Two like shafts, end to end, drive a pallet shuttle's aisle wheels. A gearmotor rides on one of them. Each must draw outward through a hatch, while gearmotor, coupling and their keys stay in place.

In mm from the coupling's middle; all bores are 30, with keyways 8 wide:
- coupling hub: 10 to 45
- gearmotor's hollow shaft: 403 to 497, key 90 long
- insert bearing, locked by set screws: 497 to 527, its balls at 519
- wheel hub: 527 to 601.5, then a spacer to 605
- bearing 6206, pressed on: 605 to 621
- closed hatch: 630

Loads: 7.3 kN at the wheel's middle, at 564. The torque peaks at 200 N m, all of which may go to one wheel. The shuttle works down to -30 °C. 400 shafts a year.

The section at the wheel is loaded most. Between bearings at 519 and 613 the wheel brings 7.3 x 45 x 49 / 94 = 171 N m. On the 26 mm left under a keyway that is about 100 MPa. The peak torque adds 58 MPa of shear, which makes about 140 MPa together. Hardened and tempered 42CrMo4 bears this with a wide margin.

The shaft runs from 10 to 626. Only the 6206's seat is ground for a press fit; the rest is 0.02 smaller, so hubs and insert bearing slide along it.

One long keyway serves both gearmotor and coupling. It ends at 493 and runs out at the inner end, so the shaft can slide from under both keys. An M8 thread in the outer end takes the puller. The wheel has its own closed keyway, for a 63 mm key.

Three circlip grooves hold the 6206, the insert bearing and the gearmotor. Both shafts have all of them, so one spare fits either end.

The model, in CadQuery:

```python
"""Aisle half shaft."""

import cadquery as cq

SHAFT_D, SHAFT_PLAY = 30, 0.02  # seats of pressed bearings are ground to k5, and drawn at their nominal size
SLIP_D = SHAFT_D - SHAFT_PLAY  # g6, wherever hubs and bearings slide along a shaft
KEYS = {30: (8, 7, 11, 18.3), 35: (10, 8, 12.5, 20.8)}  # DIN 6885 by shaft: wide, high, the keyways' floor and top from the axis
CLIPS = {25: (1.2, 23.9, 1.3), 30: (1.5, 28.6, 1.6), 62: (2, 65, 2.15)}  # DIN 471, and DIN 472 for 62: thick, groove across, groove wide
B6206 = (30, 62, 16)
INSERT_L = 30
PLATE_T = 10
HOUSING_T = 12
LIP_T = 3
BEARING_Z = HOUSING_T - LIP_T - B6206[2]  # the 6206's inner face, from the face that its housing is screwed to
BOX_W = 90
AISLE_W = 70
CARRIER_Y = 516
FORK_Y = 602
AISLE_HUB_Y, AISLE_END, AISLE_KEY = (CARRIER_Y + PLATE_T + FORK_Y - AISLE_W) / 2, 626, 63
INSERT_Y, FIXED_Y = AISLE_HUB_Y - 2, FORK_Y + PLATE_T + BEARING_Z  # a hub and a spacer ring lie between these faces of its two bearings
AISLE_BOX_Y = -448
COUPLING_GAP = 20

END_THREAD = 18
BOX_KEY_L = 90  # it is laid in its keyway beside the gearbox, pushed in, and kept there by a circlip
AISLE_WHEEL_KEY = (AISLE_HUB_Y + AISLE_W / 2, AISLE_KEY)
AISLE_CLIPS = [(INSERT_Y - INSERT_L, -1, SHAFT_D), (FIXED_Y + B6206[2], 1, SHAFT_D)]
AISLE_BOX_CLIP = (-AISLE_BOX_Y - BOX_W / 2, -1, SHAFT_D)
RUN_OUT_KEYWAY = (COUPLING_GAP / 2 - 5, AISLE_BOX_CLIP[0] + BOX_KEY_L)
HALF_SHAFT_KEYS = [AISLE_WHEEL_KEY, (sum(RUN_OUT_KEYWAY) / 2, RUN_OUT_KEYWAY[1] - RUN_OUT_KEYWAY[0])]
start = COUPLING_GAP / 2
end = AISLE_END
grooves = [AISLE_BOX_CLIP, *AISLE_CLIPS]

wide, high, floor, _ = KEYS[SHAFT_D]
piece = (
    cq.Workplane("XZ")
    .polyline([
        (0, start),
        (SLIP_D / 2 - 0.5, start),
        (SLIP_D / 2, start + 0.5),
        (SLIP_D / 2, FIXED_Y),
        (SHAFT_D / 2, FIXED_Y),
        (SHAFT_D / 2, end - 0.5),
        (SHAFT_D / 2 - 0.5, end),
        (0, end),
    ])
    .close()
    .revolve(360, (0, 0), (0, 1))
)

for face, side, size in grooves:
    _, across, width = CLIPS[size]
    ring = cq.Workplane("XY", origin=(0, 0, face)).circle(size).circle(across / 2).extrude(side * width)
    piece = piece.cut(ring)

for middle, length in HALF_SHAFT_KEYS:
    keyway = cq.Workplane("YZ", origin=(floor, 0, middle)).slot2D(length, wide, 90).extrude(high)
    piece = piece.cut(keyway)

thread = cq.Workplane("XY", origin=(0, 0, end - END_THREAD)).circle(8 / 2).extrude(END_THREAD)
result = piece.cut(thread)
```
